- Lines the middle of a robot joint, so that the harness never touches the fast motor shaft. It turns with the joint's output and carries the output's encoder ring.
- Places in mm from its front end:
  - output hub: bore 16.03, 0 to 25, which holds the tube
  - rubber seal for a 16 mm shaft: 39 to 43, turns with the motor shaft
  - motor shaft: bore 18, 43 to 123, up to 4,000 rpm round the tube
  - encoder ring: bore 16.02, 3.5 thick, its front face at 123.8 and fitted from the rear
  - plain bush: bore 16.04, 129 to 131
- Inside: a 6 mm harness and a 2 mm cable that twist by a turn each way. Plugs of 10.5 x 5.5 mm are drawn through.
- Grease outside; 240 a year.

The plugs measure 11.9 mm across their corners, so the bore is 14 mm. With 16 mm outside, that leaves a 1 mm wall.

Stainless 304 gives the seal a land that doesn't rust, but by itself it is too soft: it has about 200 HV, and a lip that runs round it at up to 3.4 m/s wants 45 HRC, or some 450 HV. The lip would wear a groove and let grease past. So the land from 36 to 46 mm is ground to 15.9 mm, hard-chromed and ground back to 16, which leaves 0.05 mm of chrome with some 900 HV. The tube is sawn from seamless stock of 17 mm and ground to 16 on both sides of a 5 mm length that is left as it came. This collar stops the encoder ring at 123.8 mm without a further piece, and still clears the motor shaft's bore by 0.5 mm all round; elsewhere the gap is 1 mm.

The tube is 130.8 mm long: 25 mm sit in the hub, 23 of them bonded at the full 16 mm, and the rear end runs in the bush, which keeps the encoder ring central. Both mouths are countersunk, so that the harness doesn't chafe as it twists: the rear one by 0.4 mm, and the front one, which meets the hub's own 14 mm way, by 0.2. A sharp outer edge at the front end could cut the seal's lip as the tube is pushed in from the rear. Free, that lip is up to about 1 mm narrower than the tube, so a taper 0.4 mm deep, which starts at 15.2 mm, could still catch it. This edge therefore has a taper 0.6 mm deep and 2 mm long, which starts at 14.8 mm and leaves 0.2 mm of wall beside the countersink. Its front corner is rounded by 0.1 mm, and the slight bend where it meets the 16 mm is polished smooth.

The part in CadQuery (millimetres):

```python
"""Medium cable tube. z runs rearward from the housing's front face; the tube's front end is at z = 9.3."""

import cadquery as cq

LEAD = 0.4  # lead-in chamfer
TAPER, TAPER_ROUND = (0.6, 2), 0.1  # the front end's taper for the inner seal's lip: depth and length; and the round on its front corner
SHIM = 0.15
RING_T = 3.5
READER = (3.6, 7, 2)
READ_GAP = 0.5

# The sizes of one joint cartridge
ball = (25, 37, 7)
tube, tube_stock, tube_seat = (16, 14), 17, 25
brake_foot, standoff, plate = 3, 24, 6
bearing, wall, disc = (50, 80, 13), 7, 8
cup, spline_w, boss_t, coils = 23.8, 14, 7, 29

# Its stations along z, inward from the housing's front face
z_disc = wall + bearing[2]
z_cup = z_disc + disc + 2 * SHIM
z_hub = z_cup + boss_t - 1
z_tube = z_hub - tube_seat
z_spline = z_cup + cup
z_plate = z_spline + spline_w
z_motor = z_plate + plate
z_coils = z_motor + 2
z_rear_ball = z_coils + coils + 1
z_brake = z_rear_ball + ball[2] + 1
z_board = z_brake + brake_foot + standoff
z_output_ring = z_board - READER[2] - READ_GAP - RING_T

# Ground: the length for the hub and the inner seal, and the one for the encoder ring and the bush. The collar between them stops the ring.
start, front = z_tube, z_output_ring - 5
back, end = z_output_ring, z_board + 1
r, collar, bore = tube[0] / 2, tube_stock / 2, tube[1] / 2

# Its mouths are countersunk, so that they don't chafe the harness. Its front end is tapered, so that it doesn't cut the inner seal's lip.
# The inner seal's land, z = 45.3 to 55.3, is hard-chromed 0.05 thick and ground back to 16
corners = [
    (bore, start + LEAD / 2),
    (bore + LEAD / 2, start),
    (r - TAPER[0], start),
    (r, start + TAPER[1]),
    (r, front),
    (collar, front),
    (collar, back),
    (r, back),
    (r, end),
    (bore + LEAD, end),
    (bore, end - LEAD),
]

result = (
    cq.Workplane("XZ")
    .polyline(corners)
    .close()
    .revolve(360, (0, 0, 0), (0, 1, 0))
    .faces("<Z")
    .edges(cq.selectors.RadiusNthSelector(-1))
    .fillet(TAPER_ROUND)
)
```
